Background: this is the visible face of a 1U power unit that draws its cooling air through the front. 10,000 are needed a year. Datum: mid-width, front face, underside; x, y back, z up, mm.
- Behind it stands a steel tray: front wall at y 7.5, 439.8 wide, top at z 42.7. Holes for 2.9 mm screws, driven from inside, lie at x −186.4 to 201.6 every 77.6, z 27.
- The cover, 442.4 × 43.7 outside, starts at y 12.3; finish flush with it.
- Pass 5.8 l/s to vents in the tray, in five groups centred at x −147.6 to 162.8 every 77.6, z 28–38. Admit no 2.5 mm tool.
- Display frame, 23.2 square with corners of 1.8 radius, at (−204.7, 21.85), flush in front; its module is bonded on behind, at y 2.
- Network jack, 16.4 × 13.5, at (191.7, 15.35), flush.
- Guide a pin to a reset switch at (206.5, 5.6).
- Flame-retardant, for indoor use.

So many functions in one face suit injection moulding, and 10,000 a year supports the tool. The material is PC-ABS V0, painted outside.

The main wall is 2 mm. Behind it a hollow 5.5 mm deep lets air from five slots spread over the tray's vents. The slots are 74.3 × 1.5 mm, which stops the tool and leaves 557 mm², so air passes at about 10 m/s.

A rib and a screw boss stand at each end of every slot. The ribs are 1.2 mm thick, 0.6 of the wall, to limit sink marks. Pilot holes of 2.3 mm run 6.1 mm deep and leave 1.4 mm of face.

Along the top and sides, a 1 mm lip laps the tray back to y 12. The display window has 0.15 mm of play a side and the jack window 0.4 mm. A tube round the 2 mm reset hole leads the pin through the hollow.

The rounded outer edges are thicker than the lip and may sink slightly.

The part in FreeCAD (millimetres):

```python
"""Front panel. A moulded cap. Its lip laps the tray, and its hollow spreads the air from the slots over the vents in the steel behind."""

import math

import FreeCAD as App
import Part
from FreeCAD import Vector

WIDTH = 442.4
HEIGHT = 43.7
COVER_T = 1
WALL_Y = 7.5
PANEL_D = 12
PANEL_EDGE = 1.5
PANEL_DRAFT = 0.5
PANEL_WALL = 2
RIB_T = 1.2
ROOT_R = 0.6
SLOT_L, SLOT_W, SLOT_PITCH, SLOT_COUNT, SLOT_X, SLOT_Z = 74.3, 1.5, 77.6, 5, -147.6, 39.7
SLOTS = [(SLOT_X + k * SLOT_PITCH, SLOT_Z) for k in range(SLOT_COUNT)]
PANEL_SCREWS = [(SLOT_X + (k - 0.5) * SLOT_PITCH, 27) for k in range(SLOT_COUNT + 1)]  # a rib with a boss at each end of a slot
BOSS_D, PILOT_D, PILOT_L, TUBE_D = 5.8, 2.3, 6.1, 4.4  # the tube leads a pin to the reset switch
SCREEN_AT = (-204.7, HEIGHT / 2)
GUIDE_W = 23.2
GUIDE_R = 1.8
SCREEN_WINDOW, GATE_POCKET = GUIDE_W + 0.3, (1.2, 2.2, 4)  # the pocket, in the panel's back, takes the stub of the display frame's moulding gate
JACK_X = 191.7
JACK = (16.4, 21.8, 13.5)
RESET_AT = (206.5, 5.6)
RESET_D = 2
BOARD_T = 1.6
BOARD_Z = 7
BOARD_TOP = BOARD_Z + BOARD_T
JACK_AT, JACK_WINDOW = (JACK_X, BOARD_TOP + JACK[2] / 2), (JACK[0] + 0.8, JACK[2] + 0.8)

FORWARD = Vector(0, -1, 0)


def case_section(y, inset, radius):
    """The outline of the case at y, drawn in by the inset."""
    x = WIDTH / 2 - inset - radius
    z = HEIGHT / 2 - inset - radius
    arcs = []
    for k, (i, j) in enumerate([(1, 1), (-1, 1), (-1, -1), (1, -1)]):
        centre = Vector(i * x, y, HEIGHT / 2 + j * z)
        angles = [math.radians(90 * k + a) for a in (0, 45, 90)]
        arcs.append(Part.Arc(*[centre + Vector(radius * math.cos(a), 0, radius * math.sin(a)) for a in angles]))
    edges = []
    for arc, following in zip(arcs, arcs[1:] + arcs[:1]):
        edges.append(arc.toShape())
        edges.append(Part.LineSegment(arc.EndPoint, following.StartPoint).toShape())
    return Part.Wire(edges)


def case_block(y, inset, radius, length):
    """A block with the case's outline at y, which narrows towards the front by the draft."""
    step = length * math.tan(math.radians(PANEL_DRAFT))
    sections = [case_section(y, inset, radius), case_section(y - length, inset + step, radius - step)]
    return Part.makeLoft(sections, True, True)


def round_front(solid, radius):
    """Fillet the edges of the front face."""
    front = min(solid.Faces, key=lambda face: face.CenterOfMass.y)
    return solid.makeFillet(radius, front.Edges)


def behind_panel(reach=50):
    """All that lies behind the front panel's rim, which steps forward at the bottom to meet the tray's floor."""
    outline = [(WALL_Y, -reach), (reach, -reach), (reach, HEIGHT + reach), (PANEL_D, HEIGHT + reach), (PANEL_D, 2 * PANEL_WALL),
               (WALL_Y, PANEL_WALL)]
    x = WIDTH / 2 + reach
    wire = Part.makePolygon([Vector(-x, y, z) for y, z in outline + outline[:1]])
    return Part.Face(wire).extrude(Vector(2 * x, 0, 0))


def panel_body():
    return round_front(case_block(PANEL_D, 0, 2 * COVER_T, PANEL_D), PANEL_EDGE)


def opening(at, length, width):
    """A rectangular opening through the front wall, centred on a point."""
    return Part.makeBox(length, PANEL_WALL, width, Vector(at[0] - length / 2, 0, at[1] - width / 2))


depth = WALL_Y - PANEL_WALL
hollow = round_front(case_block(WALL_Y, PANEL_WALL, 1, depth), ROOT_R)

# the ribs thicken towards the front wall
rib_back = (RIB_T - 0.1) / 2
rib_root = rib_back + depth * math.tan(math.radians(PANEL_DRAFT))
rib_outline = [(-rib_root, PANEL_WALL), (rib_root, PANEL_WALL), (rib_back, WALL_Y), (-rib_back, WALL_Y), (-rib_root, PANEL_WALL)]
rib = Part.Face(Part.makePolygon([Vector(x, y, 0) for x, y in rib_outline])).extrude(Vector(0, 0, HEIGHT))
for x, _ in PANEL_SCREWS:
    hollow = hollow.cut(rib.translated(Vector(x, 0, 0)))

for d, places in ((BOSS_D, PANEL_SCREWS), (TUBE_D, [RESET_AT])):
    for x, z in places:
        hollow = hollow.cut(Part.makeCone(d / 2 - 0.1, d / 2, depth, Vector(x, WALL_Y, z), FORWARD))

# the recess inside the lip widens towards the back
lip_draft = (PANEL_D - WALL_Y) * math.tan(math.radians(PANEL_DRAFT))
recess = case_block(PANEL_D, COVER_T - lip_draft, COVER_T + lip_draft, PANEL_D - WALL_Y)

pilots = [Part.makeCylinder(PILOT_D / 2, PILOT_L, Vector(x, WALL_Y, z), FORWARD) for x, z in PANEL_SCREWS]
slots = [opening(at, SLOT_L, SLOT_W) for at in SLOTS]
screen_window = opening(SCREEN_AT, SCREEN_WINDOW, SCREEN_WINDOW)
screen_window = screen_window.makeFillet(
    GUIDE_R, [edge for edge in screen_window.Edges if abs(edge.tangentAt(edge.FirstParameter).y) > 0.9]
)
jack_window = opening(JACK_AT, *JACK_WINDOW)
gate_pocket = Part.makeBox(
    *GATE_POCKET,
    Vector(SCREEN_AT[0] + SCREEN_WINDOW / 2, PANEL_WALL, SCREEN_AT[1]) - Vector(*GATE_POCKET) * 0.5
)
reset_hole = Part.makeCylinder(RESET_D / 2, WALL_Y, Vector(RESET_AT[0], 0, RESET_AT[1]), Vector(0, 1, 0))

panel = panel_body()
for tool in [recess, behind_panel(), hollow, *pilots, *slots, screen_window, jack_window, gate_pocket, reset_hole]:
    panel = panel.cut(tool)

result = panel.removeSplitter()
Part.show(result)
```
